- Links the two belts that move a gantry bridge, so that both sides travel together.
- Datum: the shaft's middle. Ball bearings of 12 mm bore, 8 mm wide, have their inner faces at ±405 mm; their housings end at ±425 mm.
- Belt pulleys of 12 mm bore have their clamping screws at ±393.5 mm. Their pitch radius is 15.9 mm.
- The driven pulley, also 12 mm bore, has its screw at +355 mm.
- Peak pull is 170 N on each belt, in both directions, at up to 180 rpm.
- At that peak one belt may trail the other by 0.3 mm.
- Dry, enclosed space; 60 a year.

Twist governs here, not strength. Each belt takes 170 N x 15.9 mm = 2.7 N m, which puts only 8 MPa of shear in a 12 mm shaft. But the far pulley is 748 mm from the drive. There the shaft twists 2,700 x 748 / (80,000 x 2,036) = 0.0124 rad, or 0.2 mm at the belt. Aluminium, with a third of the stiffness, would miss the 0.3 mm limit, so the shaft is C45 steel.

It is one plain diameter, ground for the bearings. At 830 mm long it passes through both bearings by 2 mm and ends inside the housings. Chamfers of 0.5 mm help the bearings on.

Three flats, 12 mm long and 0.5 mm deep, lie under the clamping screws. The screws can't slip round, and their marks stay below the diameter over which the pulleys slide off. The steel is blackened against rust.

The model, in build123d:

```python
"""Cross shaft."""

from build123d import *

X_MID = 500
BELT_OFF = 11.5
Y_SPAN = 435
BED_W = 60
SHAFT_D = 12
SHAFT_L = 830
SHAFT_FLAT = 12
Y_BELT_X = BED_W / 2 + BELT_OFF
X_Y_MOTOR, STAGE_OFF = 846, 19
RIGHT = (1, 0, 0)
CUT, ON_BASE = Mode.SUBTRACT, (Align.CENTER, Align.CENTER, Align.MIN)


def span(size, mid=0):
    return mid - size / 2, mid + size / 2


def block(xs, ys, zs, mode=Mode.ADD):
    with Locations((sum(xs) / 2, sum(ys) / 2, sum(zs) / 2)):
        Box(*(abs(b - a) for a, b in (xs, ys, zs)), mode=mode)


def rods(points, way, d, length, mode=Mode.ADD, start=0):
    with Locations(*(Plane(Vector(p) + Vector(way) * start, z_dir=way) for p in points)):
        Cylinder(d / 2, length, align=ON_BASE, mode=mode)


STAGE_X = X_Y_MOTOR + STAGE_OFF
SHAFT_FLATS = (Y_BELT_X - Y_SPAN, STAGE_X - 10 - X_MID, Y_SPAN - Y_BELT_X)

with BuildPart() as shaft:
    rods([(-SHAFT_L / 2, 0, 0)], RIGHT, SHAFT_D, SHAFT_L)
    chamfer(shaft.edges().filter_by(GeomType.CIRCLE), 0.5)
    for x in SHAFT_FLATS:
        block(span(SHAFT_FLAT, x), span(SHAFT_D), (SHAFT_D / 2 - 0.5, SHAFT_D), CUT)

result = shaft.part
```
